This body carries the air cylinder, rod guides and switches of a slit valve. Datum: centre of its front face; x back, y across, z up.

- Front: bonnet 50 mm high, eight M5 (y ±45/±75, z ±19), 5 mm dowels (y ±85). Keys must reach wall screws at y ±35, z ±19.
- Axis: cap 44×62, oblong piston 42×60 with faces stopping at x 24 and 84, 12 mm shaft, 18 mm gland against x 115, 14 mm lock pin from above at x 94.
- y ±60: vented 32 mm bellows tubes to x 53, 20 mm bushes x 56–118.
- Yoke: 136 mm wide, sweeping x 155–217.
- One side: air ports x 57.5 (shuts) and 88.5, switch screws x 147.5 and 172.5, connector x 221.
- Covers on both broad faces.

Loads: 6 bar, 700 N across the rods. 5–60 °C. Room: 286×270×70 mm, fittings included. 400 a year.

One block has to keep cylinder, gland and two rod guides in line, so I mill it from 6061-T6 plate and open all those bores from the front face. Hard anodising gives the cylinder a surface for moving seals.

The body is 250 × 180 × 50 mm. The 42 mm bore leaves 4 mm walls above and below. Its round ends also make room for the key reliefs, 12 mm wide and 11.5 mm deep, with about 2 mm of wall left beside the cap's bore. Each relief widens into a bay where a key can swing.

The yoke runs in a window of 120 × 160 mm, 12 mm clear on each side. Its 12 mm corner radii suit a stout cutter through the full 50 mm.

Closing air enters through one straight drilling behind the piston. Opening air needs three joined drillings to reach the front, and two of their mouths are threaded for plugs. A 4 mm side hole vents each bellows tube.

The model, in CadQuery:

```python
"""Body."""

import math

import cadquery as cq

STROKE = 42  # clears a slit of 32 x 222
LEAD_L = 1.7
REAM_STOCK = 0.2
PITCH = {2: 0.4, 3: 0.5, 5: 0.8, 6: 1, 8: 1.25}
CORE = {2: 1.6, 3: 2.5, 5: 4.2, 6: 5, 8: 6.8}
CLEAR = {2: 2.4, 3: 3.4, 5: 5.5, 6: 6.6}
BODY_L, BODY_W, BODY_T, BODY_R, EDGE = 250, 180, 50, 3, 1
WINDOW_X0, WINDOW_X1, WINDOW_W, WINDOW_R = 118, 238, 160, 12
RELIEF_Y, RELIEF_W, RELIEF_L, RELIEF_DEPTH = 35, 12, 44, 11.5  # room for the chamber's screws
BAY_X0, BAY_X1, BAY_Y, BAY_R = 18, 28, 48, 6  # each relief widens for the swing of a key
ROD_Y = 60
BUSH_D = 20
BUSH_X = 56
TUBE_HOLE, VENT_D, VENT_X = 33, 4, 39  # the bellows breathe round their tubes to the side ports
DOWEL_D = 5
DOWEL_Y = 85
DOWEL_DEPTH = 9
BORE, OBLONG, MOUTH_D, MOUTH_L = 42, 18, 44, 26
CAP_L = 24
CAP_SEAT_D, CAP_SEAT, CAP_LEAD_D, CAP_LEAD_L, CAP_VENT_W = 46, 1.55, 44.9, 0.8, 10
PISTON_L = 18
FLOOR_X = CAP_L + PISTON_L + STROKE
THROAT_D = 20
THROAT_X = 100
GLAND_D = 18
GLAND_X = 102
GLAND_L = 13
GLAND_HOLE = 16.5
GLAND_CORE, RUN_OUT = 17.5, 1  # the seat's reamer stops short of the shoulder
AIR_D = 3.5
AIR_DX = 8.5
AIR_Z = 13
AIR_Y = -37
PLUG_THREAD = 9
SCALLOP_D, SCALLOP_W, SCALLOP_Y = 25, 3, -26  # lets the opening air into the cylinder
STUD_X = 130
LOCK_D = 14
LOCK_NOSE_D = 8
LOCK_HEAD_L = 4.5
LOCK_LIFT = 2.5
LOCK_H = 17
CATCH_D = 8
OPEN_LOCK_X = 94
OPEN_LOCK_Z = CATCH_D / 2 + LOCK_H
LOCK_DEPTH = LOCK_HEAD_L + LOCK_LIFT
FEED_D = 3
FEED_R = 4.6
LOCK_SCREW_R = 10.5
LOCK_BAY_X, LOCK_BAY_W, LOCK_BAY_R = 86, 30, 5.5
ROW_Z = 19
BONNET_SCREW_DY = 15
BAR_SCREW_X, BAR_SCREW_DX, BAR_SINK_D, BAR_SINK = 160, 12.5, 12, 5.5
SETTING = 1.5  # slots under the switch screws let the switches be set so far either way, along the stroke only
PORT_X = 73
PORT_DX = 15.5
PORT_SCREW_DX = 23
PORT_SCREW_Z = 14
RECESS_L, RECESS_W, RECESS_SLANT, RECESS_DEPTH, WELL_W, WELL_DEPTH = 26.5, 10, 26, 1.15, 6.5, 5  # from each port to its airway
PLATE_X = 221
CABLE_HOLE = 20
PLATE_SCREW_DX = 15
PLATE_SCREW_Z = 20
SIDES = (-1, 1)
RODS = [(s * ROD_Y, 0) for s in SIDES]
BONNET_SCREWS = [(y + s * BONNET_SCREW_DY, t * ROW_Z) for y, _ in RODS for s in SIDES for t in SIDES]
COVER_SCREWS = [(x, s * 78) for x in (49, 239) for s in SIDES]
PORT_SCREWS = [(s * PORT_SCREW_DX, t * PORT_SCREW_Z) for s in SIDES for t in SIDES]
RECESSES = [
    (
        PORT_X + s * (PORT_DX - RECESS_L / 2 * math.cos(math.radians(RECESS_SLANT))),
        -s * RECESS_L / 2 * math.sin(math.radians(RECESS_SLANT)),
    )
    for s in SIDES
]
PLATE_SCREWS = [(s * PLATE_SCREW_DX, t * PLATE_SCREW_Z) for s in SIDES for t in SIDES]
SIDE_SCREWS = [(PORT_X + x, z) for x, z in PORT_SCREWS] + [(PLATE_X + x, z) for x, z in PLATE_SCREWS]
BAR_SCREWS = [(BAR_SCREW_X + s * BAR_SCREW_DX, 0) for s in SIDES]
DOWELS = [(s * DOWEL_Y, 0) for s in SIDES]
LOCK_SCREWS = [(s * LOCK_SCREW_R, 0) for s in SIDES]
OPEN_LOCK = cq.Workplane(cq.Plane(origin=(OPEN_LOCK_X, 0, OPEN_LOCK_Z), xDir=(0, 1, 0), normal=(0, 0, 1)))
SIDE_THREAD, COVER_THREAD, BONNET_THREAD = 7.5, 8.5, 13
DRILLINGS = [
    ((PORT_X + AIR_DX, -BODY_W / 2, AIR_Z), (0, 1, 0), AIR_D, (BODY_W - BORE) / 2, None),
    ((PORT_X - AIR_DX, -BODY_W / 2, -AIR_Z), (0, 1, 0), AIR_D, BODY_W / 2 + AIR_Y + 3, None),
    ((PORT_X - AIR_DX, AIR_Y, -BODY_T / 2), (0, 0, 1), CORE[5], BODY_T / 2 + 3, 5),
    ((0, AIR_Y, 0), (1, 0, 0), CORE[5], PORT_X - AIR_DX + 3, 5),
    *[((VENT_X, s * BODY_W / 2, 0), (0, -s, 0), VENT_D, (BODY_W - TUBE_HOLE) / 2 - ROD_Y + 2, None) for s in SIDES],
]
RELIEF_Y0, RELIEF_Y1 = RELIEF_Y - RELIEF_W / 2, RELIEF_Y + RELIEF_W / 2
RELIEF = [(-RELIEF_W, RELIEF_Y0), (RELIEF_L, RELIEF_Y0), (RELIEF_L, BAY_Y),
          (BAY_X1, BAY_Y), (BAY_X0, RELIEF_Y1), (-RELIEF_W, RELIEF_Y1)]


def drilled_depth(d, thread):
    return thread + 2 * PITCH[d]


def tapped(part, plane, points, d, thread):
    return part.copyWorkplane(plane).pushPoints(points).cboreHole(CORE[d], d, thread, drilled_depth(d, thread))


def oblong(d, x, length, taper=0):
    return cq.Workplane("YZ", origin=(x, 0, 0)).slot2D(OBLONG + d, d).extrude(length, taper=taper)


def lock_seat(part, place):
    part = (
        part.copyWorkplane(place)
        .pushPoints([(0, 0)])
        .cboreHole(LOCK_NOSE_D, LOCK_D, LOCK_DEPTH, LOCK_H)
        .copyWorkplane(place)
        .pushPoints([(FEED_R, 0)])
        .hole(FEED_D, LOCK_H)  # leads the cylinder's air under the pin's head
    )
    return tapped(part, place, LOCK_SCREWS, 3, SIDE_THREAD)


front = cq.Workplane(cq.Plane(origin=(0, 0, 0), xDir=(0, -1, 0), normal=(-1, 0, 0)))
side = cq.Workplane("XZ", origin=(0, -BODY_W / 2, 0))
broad = [cq.Workplane(cq.Plane(origin=(0, 0, s * BODY_T / 2), xDir=(1, 0, 0), normal=(0, 0, s))) for s in SIDES]

body = (
    cq.Workplane("XY")
    .box(BODY_L, BODY_W, BODY_T, centered=(False, True, True))
    .edges("|Z and >X")
    .fillet(BODY_R)
    .faces("|Z")
    .edges("not <X")
    .chamfer(EDGE)
)
window = (
    cq.Workplane("XY", origin=((WINDOW_X0 + WINDOW_X1) / 2, 0, 0))
    .box(WINDOW_X1 - WINDOW_X0, WINDOW_W, 2 * BODY_T)
    .edges("|Z")
    .fillet(WINDOW_R)
)
body = body.cut(window)

reliefs = (
    cq.Workplane("XY", origin=(0, 0, BODY_T / 2 - RELIEF_DEPTH))
    .polyline(RELIEF)
    .close()
    .extrude(RELIEF_DEPTH)
    .edges("|Z")
    .edges(">>X or >>X[-2]")
    .fillet(BAY_R)
    .mirror("XZ", union=True)
    .mirror("XY", union=True)
)
body = body.cut(reliefs)
for plane in broad:
    body = tapped(body, plane, COVER_SCREWS, 3, COVER_THREAD)

for d, depth in ((CAP_SEAT_D, CAP_SEAT), (MOUTH_D, MOUTH_L), (BORE, FLOOR_X)):
    body = body.cut(oblong(d, 0, depth))
body = body.cut(oblong(CAP_LEAD_D, CAP_SEAT, CAP_LEAD_L, 30))
body = body.cut(oblong(MOUTH_D, MOUTH_L, 2 * LEAD_L, 30))
cap_vent = cq.Workplane("XY").box(CAP_SEAT, ROD_Y, CAP_VENT_W, centered=(False, False, True))
body = body.cut(cap_vent)  # vents a second lock, inside the cap, into the gap round the bellows tube at y 60

lock_bay = (
    cq.Workplane("XY", origin=((LOCK_BAY_X + STUD_X) / 2, 0, OPEN_LOCK_Z))
    .box(STUD_X - LOCK_BAY_X, LOCK_BAY_W, BODY_T, centered=(True, True, False))
    .edges("|Z")
    .fillet(LOCK_BAY_R)
)
body = lock_seat(body.cut(lock_bay), OPEN_LOCK)

body = (
    body.copyWorkplane(front)
    .pushPoints([(0, 0)])
    .cboreHole(GLAND_HOLE, GLAND_CORE, GLAND_X + GLAND_L, WINDOW_X0 + 1)
    .copyWorkplane(front)
    .pushPoints([(0, 0)])
    .hole(GLAND_D, GLAND_X + GLAND_L - RUN_OUT)
    .copyWorkplane(front)
    .pushPoints([(0, 0)])
    .hole(THROAT_D, THROAT_X)
)
lead = cq.Solid.makeCone(THROAT_D / 2, GLAND_D / 2, LEAD_L, cq.Vector(THROAT_X, 0, 0), cq.Vector(1, 0, 0))
scallop = cq.Workplane("YZ", origin=(MOUTH_L, SCALLOP_Y, 0)).circle(SCALLOP_D / 2).extrude(-SCALLOP_W)
body = (
    body.cut(cq.Workplane(obj=lead))
    .cut(scallop)
    .copyWorkplane(front)
    .pushPoints(RODS)
    .cboreHole(BUSH_D, TUBE_HOLE, BUSH_X, WINDOW_X0 + 2)
    .copyWorkplane(front)
    .pushPoints(DOWELS)
    .cboreHole(DOWEL_D - REAM_STOCK, DOWEL_D, DOWEL_DEPTH, DOWEL_DEPTH + 1)
)
body = tapped(body, front, BONNET_SCREWS, 5, BONNET_THREAD)

for width, depth in ((RECESS_W, RECESS_DEPTH), (WELL_W, WELL_DEPTH)):
    body = (
        body.copyWorkplane(side)
        .pushPoints(RECESSES)
        .slot2D(RECESS_L + width, width, RECESS_SLANT)
        .cutBlind(-depth)
    )
body = tapped(body, side, SIDE_SCREWS, 3, SIDE_THREAD)
body = (
    body.copyWorkplane(side)
    .pushPoints(BAR_SCREWS)
    .hole(BAR_SINK_D, BAR_SINK)
    .copyWorkplane(side)
    .pushPoints([(PLATE_X, 0)])
    .hole(CABLE_HOLE, BODY_W / 2)
    .copyWorkplane(side)
    .pushPoints(BAR_SCREWS)
    .slot2D(2 * SETTING + CLEAR[5], CLEAR[5])
    .cutBlind(-BODY_W / 2)
)

for mouth, way, d, depth, plug in DRILLINGS:
    drilling = cq.Solid.makeCylinder(d / 2, depth, cq.Vector(*mouth), cq.Vector(*way))
    body = body.cut(cq.Workplane(obj=drilling))
    if plug:
        thread = cq.Solid.makeCylinder(plug / 2, PLUG_THREAD, cq.Vector(*mouth), cq.Vector(*way))
        body = body.cut(cq.Workplane(obj=thread))

result = body
```
